- Purpose: keep hands and clothing off the returning upper run of a stair climber's right track.
- Datum: x from the track's upper tip, z from its lug tips on the ground, t outward from its middle.
- It stands on a box beam 80 wide, x = 238 to 853, z = 38 to 78.
- The beam has flush M4 rivet nuts at z = 52: outside at x = 314 and 789, inside at x = 314 and 774.
- The moving lug tips reach z = 104 at x = 285 and z = 100 at x = 904.
- A load deck's skirt comes down to z = 115.
- Inner side, against the beam: a pivot collar (x 331–359, z 46–74), a cross tube (x 378–428, up to z 69), a hot resistor (x 445–605, z 38–78) and a second cross tube (x 808–848, up to z 68).
- Both sides: tensioner eyes 30 across at x = 904, z = 50, which move 7 back and 8 forward.
- Both sides: ears of the beam's end plate (x 853–861, z 38.5–63), which stand 23 out from the beam.
- Another cover meets it at x = 282 to 300.
- Removable for cleaning; 300 a year.

The track needs a roof and two walls, so the cover is a channel folded from 2 mm DC01. It drops over the beam, which locates it, and is 81.5 mm wide inside: the beam's tube may be 0.8 mm over size and the powder takes about 0.1 mm on each inner face, so at 80 mm it could be 1 mm too tight. That leaves at least 0.5 mm for error in the folding; the screws then draw the walls in. Its top is at z = 108: the lugs pass about 2 mm below the sheet at the rear and 6 mm at the front, and the deck skirt stays 7 mm above. The front 28 mm slopes down over the idler.

The inner wall has one long opening, x = 328 to 612 and up to z = 82, for collar, cross tube and resistor together. It leaves 4 mm above the resistor for air. Near the front, both walls step up clear of the end plate's ears and the tensioner eyes, so the track can be tightened with the cover on.

Two M4 screws a side hold it to the beam. The openings are cut by laser before folding; brushed edges and red powder coat follow.

CAD program (CadQuery, mm):

```python
"""Beam cover right. Its inner wall passes over the braking resistor.
Drawn in side view: x, y and z here are the brief's x, z and t."""

from math import atan2, cos, sin, tan
import cadquery as cq

SIDES = RIGHT, LEFT = -1, 1
BELT_TOOTH = 3.4
BELT_BACK = 7.6
LUG_HEIGHT = 8
TRACK_DEPTH = BELT_TOOTH + BELT_BACK + LUG_HEIGHT
WHEEL_R = 31
IDLER = (904, TRACK_DEPTH + WHEEL_R)
BEAM_HALF = 40
BEAM_HEIGHT = 40
LONG_GUIDE_THICK = 19
BEAM_X, BEAM_Z = (238, 853), TRACK_DEPTH + LONG_GUIDE_THICK
COVER, COVER_TOP, COVER_HEM = 2, 108, BEAM_Z + 1.5
COVER_HALF = BEAM_HALF + 0.75  # inside; room for the tube's tolerance, the powder and the folding
COVER_SCREW_Z = 52
BEAM_COVER_SCREWS = ((314, 789), (314, 774))  # outside, inside
COVER_SEAM = ((300, COVER_HEM), (282, COVER_TOP))
FRONT_TUBE = (808, 848, 38, 68)
ARM_PIVOT = (345, 60)
RESISTOR = (525, BEAM_Z + BEAM_HEIGHT / 2)
RESISTOR_SCREWS = 75
THREADS = {3: (0.5, 3.4, 2), 4: (0.7, 4.5, 2.5), 5: (0.8, 5.5, 3), 6: (1, 6.6, 4), 8: (1.25, 9, 5), 10: (1.5, 11, 6)}


def plate(points, z, thickness):
    """A plate from z upwards, through (x, y) or (x, y, corner radius)."""
    body = cq.Workplane("XY", origin=(0, 0, z)).polyline([p[:2] for p in points]).close().extrude(thickness)
    for x, y, radius in [p for p in points if len(p) > 2]:
        corner = cq.selectors.NearestToPointSelector((x, y, z + thickness / 2))
        body = body.edges("|Z").edges(corner).fillet(radius)
    return body


def wall(points, z, screws):
    """A side wall up to the bend, with its screw holes."""
    above = cq.Workplane("XY", origin=(0, COVER_TOP - bend, z)).box(1000, 2 * bend, COVER, centered=False)
    holes = (
        cq.Workplane("XY", origin=(0, 0, z))
        .pushPoints([(x, COVER_SCREW_Z) for x in screws])
        .circle(THREADS[4][1] / 2)
        .extrude(COVER)
    )
    return plate(points, z, COVER).cut(above).cut(holes)


outside, bend = COVER_HALF + COVER, 2 * COVER
rear, brow, tip, notch = (COVER_SEAM[1][0] + 1.5, COVER_TOP), (IDLER[0], COVER_TOP), (IDLER[0] + 28, 100.5), BEAM_X[1] - 2
heel = (COVER_SEAM[0][0] + 1.5, COVER_HEM)
length = brow[0] - 4 - rear[0]

# side walls
front = [(876, 71, 3), (IDLER[0] - 6, 89, 30), (IDLER[0] + 23, 81, 2), tip, brow, rear]
outer = [heel, (notch, COVER_HEM, 2), (notch, 71, 3), *front]
# the front end and the top of the gap in the inner wall
gap_end, gap_top = RESISTOR[0] + RESISTOR_SCREWS + 12, BEAM_Z + BEAM_HEIGHT + 4
inner = [
    heel,
    (ARM_PIVOT[0] - 17, COVER_HEM, 2),
    (ARM_PIVOT[0] - 17, gap_top, 4),
    (gap_end, gap_top, 4),
    (gap_end, COVER_HEM, 2),
    (FRONT_TUBE[0] - 6, COVER_HEM, 2),
    (FRONT_TUBE[0] - 6, 74, 4),
    (878, 74, 3),
    *front[1:],
]
outer_wall = wall(outer, COVER_HALF, BEAM_COVER_SCREWS[0])
inner_wall = wall(inner, -outside, BEAM_COVER_SCREWS[1])

# top sheet, folded down at the brow
slope = atan2(brow[1] - tip[1], tip[0] - brow[0])
top = plate(
    [
        rear,
        (*brow, 2 * COVER),
        tip,
        (tip[0] - COVER * sin(slope), tip[1] - COVER * cos(slope)),
        (brow[0] - COVER * tan(slope / 2), COVER_TOP - COVER, COVER),
        (rear[0], COVER_TOP - COVER),
    ],
    -(COVER_HALF - 0.7),
    2 * (COVER_HALF - 0.7),
)

# reliefs beside the top sheet, just past the ends of the side bends
reliefs = (
    cq.Workplane("XZ", origin=(rear[0] + length / 2, COVER_TOP, 0))
    .pushPoints([(0, s * (COVER_HALF - COVER / 2)) for s in SIDES])
    .rect(length + 2 * COVER, COVER)
    .extrude(COVER)
)

# web with the bends into the side walls
base = cq.Workplane("XY", origin=(rear[0], COVER_TOP - bend - 1, 0))
hollow = (
    base.box(length, bend + 1 - COVER, 2 * COVER_HALF, centered=(False, False, True))
    .edges("|X and >Y")
    .fillet(COVER)
)
channel = (
    base.box(length, bend + 1, 2 * outside, centered=(False, False, True))
    .edges("|X and >Y")
    .fillet(2 * COVER)
    .cut(hollow)
)

result = top.cut(reliefs).union(channel).union(outer_wall).union(inner_wall)
```
